This is the handle with which the owner winds a small clockwork table figure. It sits on the end of the winding shaft at the figure's hip and turns slowly backward while the clockwork runs.

Distances are along the shaft, from its tip:
- The shaft is a 2.5 mm steel square with 0.5 mm corner radii.
- Its first 2.2 mm taper to a point, 20° a side.
- The figure's clothing begins 10.8 mm behind the tip. The handle must not rub on it.

Requirements:
- Carry 0.5 N·m from finger and thumb, in either direction.
- Go on in one push at final assembly and stay on when pulled by hand.
- Be comfortable for two fingers and look bright; it is in plain view.
- Indoor use, touched with bare hands.
- 30,000 a year.

A bored boss with a handle fixed to it would be two pieces. One blank of 1 mm DC01 can do both jobs, and 30,000 a year pays for the press tool.

Two slits divide the middle into three bands. The outer two, 1.7 mm wide each, are pressed down and the middle one, 3.2 mm wide, up. Together they close round the square. The opposing widths are nearly equal, though the outermost band sits partly over the shaft's point and grips less. Each band is a right-angled V with a 0.5 mm inside radius, which matches the square's corners.

The socket is 0.08 mm under the square's size. The bands spring open over the pointed end and grip, with no screw. I estimate that the socket bears 0.67 N·m, which a test must confirm.

The wings span about 25 mm, so 0.5 N·m takes roughly 25 N from each finger at 10 mm radius. They are widest near the shaft's tip, away from the clothing. Nickel plating keeps the steel bright under bare fingers.

CAD program (CadQuery, mm):

```python
"""Key. X runs outward along the shaft; x = 0 is the edge next to the clothing, 9.8 mm behind the shaft's tip."""

import math
import cadquery as cq

SQUARE = 2.5
KEY_T = 1
KEY_BEND_R = 0.5
KEY_GRIP = 0.08
KEY_BANDS = [(0, 1.7, -1), (2.7, 5.9, 1), (6.9, 8.6, -1)]  # from, to, which way
WING_ROOT = 3
WING_EDGE = [(0, WING_ROOT), (0.8, 8), (4, 11.6), (8.5, 12.4), (12.2, 9.6), (12.2, 5.4), (8.6, WING_ROOT)]


def arc(centre, radius, start, end):
    """Start, middle and end of an arc, with its angles in degrees."""
    angles = [math.radians(a) for a in (start, (start + end) / 2, end)]
    return [(centre[0] + radius * math.cos(a), centre[1] + radius * math.sin(a)) for a in angles]


def key_band(x0, x1, way, reach=WING_ROOT):
    """A bent band, from wing to wing."""
    apex = (SQUARE - KEY_GRIP + KEY_T) / math.sqrt(2)
    half = KEY_T / 2
    middle_r = KEY_BEND_R + half
    inner, outer = KEY_BEND_R, KEY_BEND_R + KEY_T

    # centres of the three bends
    foot = apex + middle_r * math.tan(math.pi / 8)
    left, right = (-foot, middle_r), (foot, middle_r)
    crown = (0, apex - middle_r * math.sqrt(2))

    over = [arc(left, inner, -90, -45), arc(crown, outer, 135, 45), arc(right, inner, 225, 270)]
    under = [arc(right, outer, 270, 225), arc(crown, inner, 45, 135), arc(left, outer, -45, -90)]

    section = cq.Workplane("YZ", origin=(x0, 0, 0)).moveTo(-reach, -way * half)
    for bends, y, side in [(over, half, -1), (under, -half, 1)]:
        section = section.lineTo(side * reach, way * y)
        for (ax, ay), (bx, by), (cx, cy) in bends:
            section = section.lineTo(ax, way * ay).threePointArc((bx, way * by), (cx, way * cy))
        section = section.lineTo(-side * reach, way * y)
    return section.close().extrude(x1 - x0)


def wing():
    return (
        cq.Workplane("XY")
        .moveTo(*WING_EDGE[0])
        .spline(WING_EDGE[1:], includeCurrent=True)
        .close()
        .extrude(KEY_T / 2, both=True)
    )


key = wing().mirror("XZ", union=True)
for x0, x1, way in KEY_BANDS:
    key = key.union(key_band(x0, x1, way))

result = key
```
